- Guides a drone's outrunner rotor and passes the propeller's lift to the bearings.
- Datum: underside of the lower bearing, z = 0; z up along the axis.
- Bearings: 12 mm bore, at z = 0 to 6 and 27 to 33, with a loose spacer between them.
- Below, a separate disc must clamp the lower inner ring upward.
- Rotor bell: aluminium, reamed to 11.97 mm from z = 33 to its top face at 49, pressed on for good.
- Propeller hub: 5 mm thick, on the bell's top face, to be centred by its 15.0 mm bore. Screws to the bell drive it.
- Load: 117 N upward at 4,430 rpm. The drive torque doesn't pass through the shaft.
- Spray mist.
- 1,200 a year.

The lift mustn't hang on a press fit alone. So the shaft has a head above the bell, and the bell pushes up against its shoulder at under 3 MPa. The same head, 14.95 mm across and 3 mm high, centres the propeller hub.

Below the head the shaft is 12 mm throughout. Bearings and bell share one ground seat, so they run true to each other, and the bell's smaller bore gives 0.03 mm of press. A relief 2 mm wide and 11.4 mm across lets the grinding wheel run out under the head.

The lower end stops at z = 0.3, inside the bearing. The disc therefore clamps the ring and not the shaft's end. A blind M5 thread, 10 mm deep, takes the disc's screw.

Stainless 420, hardened to about 50 HRC, gives a harder seat than the common 304. It needs the hardening to resist rust too, and even then stands the spray less well than 304, so its head is checked for rust at each service, and its lower end, which the disc covers, whenever the disc is off. The shaft is turned and tapped with stock on the seat, hardened and tempered, ground and passivated.

The model, in CadQuery:

```python
"""Motor shaft. Here z = 0 lies 4 mm below the brief's datum, the underside of the lower bearing; z is up."""

import cadquery as cq

LEAD = 0.5  # lead-in chamfers
PITCH = {3: 0.5, 4: 0.7, 5: 0.8}
SHAFT_D = 12
BEARING_ZS = (4, 31)
SPACER_D = 15
SHAFT_HEAD_H = 3
SHAFT_RELIEF_D = 11.4
SHAFT_RELIEF_W = 2
BELL_BOSS_TOP = 53

SHAFT_END = BEARING_ZS[0] + 0.3  # short of the inner ring's face, so that the retainer clamps the ring
SHAFT_HOLE = (5, 10)  # blind tapped: thread diameter, depth


def drill(body, z, d, depth):
    """Cuts a blind tapped hole upwards from z; under a blind thread the tap drill runs on three pitches."""
    start = cq.Workplane("XY", origin=(0, 0, z))
    thread = start.circle(d / 2).extrude(depth)
    tap_drill = start.circle((d - PITCH[d]) / 2).extrude(depth + 3 * PITCH[d])
    return body.cut(thread).cut(tap_drill)


SHAFT_HEAD_D = SPACER_D - 0.05  # pilot for the propeller hub
SHAFT_OUTSIDE = [(SHAFT_D / 2 - LEAD, SHAFT_END), (SHAFT_D / 2, SHAFT_END + LEAD),
                 (SHAFT_D / 2, BELL_BOSS_TOP - SHAFT_RELIEF_W), (SHAFT_RELIEF_D / 2, BELL_BOSS_TOP - SHAFT_RELIEF_W),
                 (SHAFT_RELIEF_D / 2, BELL_BOSS_TOP), (SHAFT_HEAD_D / 2, BELL_BOSS_TOP),
                 (SHAFT_HEAD_D / 2, BELL_BOSS_TOP + SHAFT_HEAD_H - LEAD), (SHAFT_HEAD_D / 2 - LEAD, BELL_BOSS_TOP + SHAFT_HEAD_H)]

shaft = (
    cq.Workplane("XZ")
    .polyline([(0, SHAFT_END), *SHAFT_OUTSIDE, (0, BELL_BOSS_TOP + SHAFT_HEAD_H)])
    .close()
    .revolve(360, (0, 0, 0), (0, 1, 0))
)
shaft = drill(shaft, SHAFT_END, *SHAFT_HOLE)

result = shaft
```
